This piece joins a robot arm's foot to a round bench plate, 238 mm across and 8 mm thick. Measured from its centre and underside, the bench plate has four M6 threads at ±70, ±70 mm, and the foot, 125 mm square, must stand 26 mm up, held from above by M6 × 20 screws through its 8 mm thickness at ±52, ±52 mm. A drive 96 mm across hangs through the foot and ends 25 mm above the underside. The arm tips the joint with up to 180 Nm and twists it with up to 92 Nm, indoors with some splashing; the foot is fitted after this piece is already fixed, and 100 are needed a year.

The height is given, so the work lies in placing two screw patterns that don't block each other. A 175 mm square of 6061-T6, 26 mm thick with 20 mm corners, is milled from plate.

The outer M6 screws sit in 11 mm counterbores, 8.2 mm deep, so no head stands up. The counterbores lie off the foot's corners and would clear even sharp ones by √2 × (70 − 62.5) − 5.5 = 5.1 mm, and a key still reaches them with the foot on.

The inner threads are 14 mm deep; the foot's screws use 20 − 8 = 12 mm, twice their diameter. Tipping loads a screw most when the arm leans toward a corner of the foot: opposite screws stand 147 mm apart, so it takes about 180/0.147 = 1220 N, which is little for an M6.

A 104 mm bore leaves 4 mm round the drive and takes out 0.6 kg. The plate still weighs about 1.5 kg, but it is weight that no joint has to lift.

The part in FreeCAD (millimetres):

```python
"""Adapter plate."""

import math
import FreeCAD as App
import Part
from FreeCAD import Vector

CLEAR = {3: 3.4, 4: 4.5, 5: 5.5, 6: 6.6}
CORE = {3: 2.5, 4: 3.3, 5: 4.2, 6: 5, 8: 6.8}
COUNTERBORE = {3: (6, 3.2), 4: (7.5, 4.2), 6: (11, 8.2)}
RUN_ON = 2  # a tap drill goes this far past the thread
ADAPTER, ADAPTER_THICKNESS, ADAPTER_CORNER, ADAPTER_BORE, ADAPTER_BOLTS = 175, 26, 20, 104, 70
FOOT_BOLTS = 52
FOOT_THREAD = 14


def drill(shape, points, d, start, end):
    """Round holes along Z, between two heights."""
    for x, y in points:
        shape = shape.cut(Part.makeCylinder(d / 2, abs(end - start), Vector(x, y, min(start, end))))
    return shape


def tap(shape, points, d, start, depth):
    """Blind threads; depth is signed."""
    shape = drill(shape, points, d, start, start + depth)
    return drill(shape, points, CORE[d], start, start + depth + math.copysign(RUN_ON, depth))


def counterbore(shape, points, d, start, end):
    """Clearance holes for cap screws whose heads sink in at start."""
    across, deep = COUNTERBORE[d]
    shape = drill(shape, points, CLEAR[d], start, end)
    return drill(shape, points, across, start, start + math.copysign(deep, end - start))


def square(half):
    return [(x, y) for x in (-half, half) for y in (-half, half)]


part = Part.makeBox(ADAPTER, ADAPTER, ADAPTER_THICKNESS, Vector(-ADAPTER / 2, -ADAPTER / 2, 0))
corners = [e for e in part.Edges if e.BoundBox.ZLength > ADAPTER_THICKNESS / 2]
part = part.makeFillet(ADAPTER_CORNER, corners)
part = drill(part, [(0, 0)], ADAPTER_BORE, 0, ADAPTER_THICKNESS)
part = counterbore(part, square(ADAPTER_BOLTS), 6, ADAPTER_THICKNESS, 0)
part = tap(part, square(FOOT_BOLTS), 6, ADAPTER_THICKNESS, -FOOT_THREAD)

result = part
Part.show(result)
```
